- Motor-side half of a four-bolt disc coupling; peak 63 N m, both directions, frequent starts.
- Shaft: 35.002 to 35.011 mm, to be gripped without play. Key 10 x 8 x 32, standing 3 mm above the shaft.
- Datum: the joint face, toward the driven machine. The shaft runs through and ends 20.5 mm beyond it. The key's middle is 17 mm behind it.
- Driven half: two fitted 8 mm bolts on an 80 mm circle, opposite each other, in line with the key. Its own two bolts, a quarter turn away, need 18 mm of clearance.
- The motor's face lies 58.5 mm behind the datum.
- Splashed at wash-down.
- 3,000 are needed each year.

The hub is a round piece with one precise bore, so it is turned from C45 bar, with the keyway broached, and blackened. Blackening alone doesn't stop rust where water splashes, so the hub is oiled once it is on the shaft, and again after each wash-down.

The disc is 103 x 9 mm. An 18 mm hole on the 80 circle reaches a radius of 49, which leaves 2.5 mm of rim. Inward it stops at 31, so the boss behind can be 60 mm in diameter and the bolts still clear it. The two 8 mm holes are reamed; each bolt carries 63 / 0.08 = 790 N, only 11 MPa on the disc.

The boss adds 25 mm of length, so the 34 mm bore covers the whole key. At 63 N m the key's side bears 3,600 / (22 x 3) = 55 MPa.

The bore is 34.984 to 35.000, tight on every shaft by 0.002 to 0.027. The keyway is 3.3 deep, clear of the key's top, and an M8 set screw through the boss presses the key down.

CAD program (CadQuery, mm):

```python
"""Coupling hub. Half of a four-bolt disc coupling: two reamed bolt holes, and two that clear the other half's bolts.

z = 0 is the boss's end, toward the motor; the joint face is at z = 34. The keyway lies on +x.
"""

import cadquery as cq

LEAD_IN = 0.5
SHAFT_D = 35
KEY_W = 10
HUB_KEYWAY_DEPTH = 3.3
HUB_BOSS_D = 60
HUB_BOSS_L = 25
HUB_DISC_D = 103
HUB_DISC_T = 9
HUB_PCD, HUB_BOLT_D, HUB_CLEAR_D = 80, 8, 18
SET_SCREW_Z = 17


def profile(*points):
    """Half the section of a round piece, from (radius, z) corners."""
    return cq.Workplane("XZ").polyline(points).close()


bore, boss, disc, length, c = SHAFT_D / 2, HUB_BOSS_D / 2, HUB_DISC_D / 2, HUB_BOSS_L + HUB_DISC_T, LEAD_IN
hub = profile((bore + c, 0), (boss - c, 0), (boss, c), (boss, HUB_BOSS_L), (disc - c, HUB_BOSS_L), (disc, HUB_BOSS_L + c), (disc, length - c),
              (disc - c, length), (bore + c, length), (bore, length - c), (bore, c)).revolve(360, (0, 0), (0, 1))
keyway = cq.Workplane("XY").rect(bore + HUB_KEYWAY_DEPTH, KEY_W, centered=(False, True)).extrude(length)
set_screw = cq.Workplane("YZ").center(0, SET_SCREW_Z).circle(8 / 2).extrude(disc)
hub = (
    hub.cut(keyway)
    .faces(">Z").workplane(origin=(0, 0, 0))
    .polarArray(HUB_PCD / 2, 0, 360, 2).hole(HUB_BOLT_D)
    .faces(">Z").workplane(origin=(0, 0, 0))
    .polarArray(HUB_PCD / 2, 90, 360, 2).hole(HUB_CLEAR_D)
    .cut(set_screw)
)

result = hub
```
